The screen head on a robot's mast needs a side wall all round, 500 a year. The head is 212 × 164 mm with 18 mm corner radii and 50 mm deep; a face plate closes the front and a separate plate the back. Two panel buttons, a stop and a start, go in the top wall in 16.2 mm holes, 43 mm each side of the centre and 25 mm behind the front. People hit the stop with a flat hand, up to 200 N. The supporting neck, 160 mm wide, ends 0.6 mm under the chin and holds the head by its back plate. Its cables and the back of its camera come in from below at the rear, and need an opening 120 mm wide and 36 mm deep. The wall is in full view of the operator.

A drawn box would need its own tool for 500 heads a year. Instead the wall is one strip of 1.5 mm DC01, about 716 mm long, laser-cut with all its openings and rolled round the four corners. The corners come out smooth, with no joint at the buttons.

The strip's ends meet in the middle of the chin. The opening for cables and camera lies there too and takes the rear 36 mm of the depth, so only a 14 mm seam is left to weld and grind, on the side that the operator does not see. The root gap is 0.2 mm.

Once welded, the front 14 mm of the chin ties the lower corners together behind the face plate. The button holes lie midway in the 50 mm depth, which leaves room for nuts and contacts on both sides.

CAD program (build123d, mm):

```python
"""Head rim. It lies on its back: y points to the head's top, and the front is on z = 0, with the depth toward -z."""

import functools
import math
from build123d import *

SHEET_T = 1.5
SEAM = 0.2  # root gap of a welded seam
HEAD_W, HEAD_H, HEAD_D, HEAD_R = 212, 164, 50, 18
BUTTON_X = 43
HEAD_THROAT = 120  # open to the neck
STOP_HOLE = 16.2
once = functools.cache


def run(corners, shift=0, closed=False):
    """Lines and arcs through corners (x, y) or (x, y, radius), moved to the left by shift."""
    points, ends, arcs = [Vector(*c[:2]) for c in corners], [], []
    for k, p in enumerate(points):
        a, b = (p - points[k - 1]).normalized(), (points[(k + 1) % len(points)] - p).normalized()
        if not closed:
            a, b = (b, b) if k == 0 else (a, a) if k == len(points) - 1 else (a, b)
        turn, left = math.atan2(a.cross(b).Z, a.dot(b)), Vector(-a.Y - b.Y, a.X + b.X)
        p += left * (shift / (1 + a.dot(b)))
        radius = corners[k][2] - math.copysign(1, turn) * shift if len(corners[k]) > 2 else 0
        reach = radius * math.tan(abs(turn) / 2)
        ends.append((p - a * reach, p + b * reach))
        arcs.append([Edge.make_tangent_arc(ends[k][0], a, ends[k][1])] if reach > 1e-6 else [])
    edges = []
    for k in range(len(points) - (not closed)):
        edges += arcs[k] + [Edge.make_line(ends[k][1], ends[(k + 1) % len(points)][0])]
    return edges


def fold(corners, t):
    """The section of a bent sheet that lies t to the left of the corners. A bend without a radius has t inside."""
    corners = list(corners)
    for k in range(1, len(corners) - 1):
        if len(corners[k]) == 2:
            a, p, b = (Vector(*c[:2]) for c in corners[k - 1:k + 2])
            corners[k] = (*corners[k], 2 * t if (p - a).cross(b - p).Z > 0 else t)
    near, far = run(corners), run(corners, t)
    return Face(Wire([*near, Edge.make_line(near[-1] @ 1, far[-1] @ 1), *far, Edge.make_line(far[0] @ 0, near[0] @ 0)]))


def both_sides(corners):
    """The corners on +x, followed by their mirror images."""
    return [*corners, *((-x, *rest) for x, *rest in reversed(corners))]


@once
def make_head_rim():
    x, y = HEAD_W / 2, HEAD_H / 2
    with BuildPart() as rim:
        with BuildSketch():
            add(fold([(SEAM / 2, -y), *both_sides([(x, -y, HEAD_R), (x, y, HEAD_R)]), (-SEAM / 2, -y)], SHEET_T))
        extrude(amount=-HEAD_D)
        with BuildSketch(Plane.XZ):  # open to the neck
            with Locations((0, -HEAD_D)):
                RectangleRounded(HEAD_THROAT, 2 * (HEAD_D - 14), 4)
        extrude(amount=HEAD_H, mode=Mode.SUBTRACT)
        with BuildSketch(Plane.XZ):
            with Locations((0, -HEAD_D / 2)), GridLocations(2 * BUTTON_X, 0, 2, 1):
                Circle(STOP_HOLE / 2)
        extrude(amount=-HEAD_H, mode=Mode.SUBTRACT)
    return rim.part


result = make_head_rim()
```
